This part closes the front of a long housing that covers a portal's drive and control gear, and one person lifts it off for service. Measured from the housing's middle, it lies on two ledges 32 mm wide along side walls whose inner faces are 496 mm apart, with M5 nuts at 0, 500 and 1,000 mm along and 230 mm to each side; the ledges end at 1,040 mm on one side and 1,200 mm on the other. A portal leg ends at -370 mm, a rear lid on the same ledges ends at -365 mm beside it, an end post stands at 1,308 mm, its window pane stands 242.5 mm to one side from 1,251 to 1,300 mm along, and gear reaches to 8 mm below the ledges' top. It meets falling sparks and dust and carries only itself and its two bow handles, which have M5 threads 120 mm apart; 60 are made a year.

With ledges along both sides, a flat sheet is enough and needs no folds. It is laser cut from 2 mm DC01 and powder coated, with the screw seats left bare so that the screws earth it.

The lid runs from -363 to 1,306, which clears the leg by 7, and the rear lid and the post by 2 each. At 483 wide it has 6.5 to spare at each wall and 1 at the pane, and still covers the nuts. Between the ledges 432 is free, and there the sheet sags about 0.5 mm under its own weight, well short of the gear. Past the ledges' ends up to 266 overhangs, which adds 1 to 2 mm of sag, still short of the gear.

Six 5.5 holes match the nuts. The lid weighs 1.67 × 0.483 × 0.002 × 7,850 = 12.7 kg, so it gets two handles, centred at 120 and 820. Their midpoint, 470, is within 2 of the sheet's centre, and the lid lifts level.

CAD program (OpenSCAD, mm):

```openscad
// Front lid. The origin lies in the housing's middle, 460 below the ledges' top.

$fn = 96;
eps = 0.01;

CLEAR_M5 = 5.5;
SHEET = 2;  // thickness of the housing's sheets
SHEET_R = 2;  // inner bend radius of the housing's sheets
FOLD = SHEET + SHEET_R;

SEAM = 2;
HOUSE_L = 1310;
BOX_H = 460;
LID_W = 483;
LID_R = 3;
LID_SPLIT = -365;
HANDLE = 120;  // centres
HANDLE_X = [120, 820];
LID_SCREW_X = [0, 500, 1000];
LID_SCREW_Y = 230;

// An outline t thick, its corners rounded.
module slab(x0, x1, width, t, radius) {
    linear_extrude(t)
        offset(r = radius) offset(delta = -radius)
            translate([x0, -width / 2]) square([x1 - x0, width]);
}

module hole(x, y, d) {
    translate([x, y, -eps]) cylinder(d = d, h = SHEET + 2 * eps);
}

translate([0, 0, BOX_H])
difference() {
    slab(LID_SPLIT + SEAM, HOUSE_L - FOLD, LID_W, SHEET, LID_R);

    for (x = LID_SCREW_X, y = [-LID_SCREW_Y, LID_SCREW_Y])
        hole(x, y, CLEAR_M5);

    for (x = HANDLE_X, dx = [-HANDLE / 2, HANDLE / 2])
        hole(x + dx, 0, CLEAR_M5);
}
```
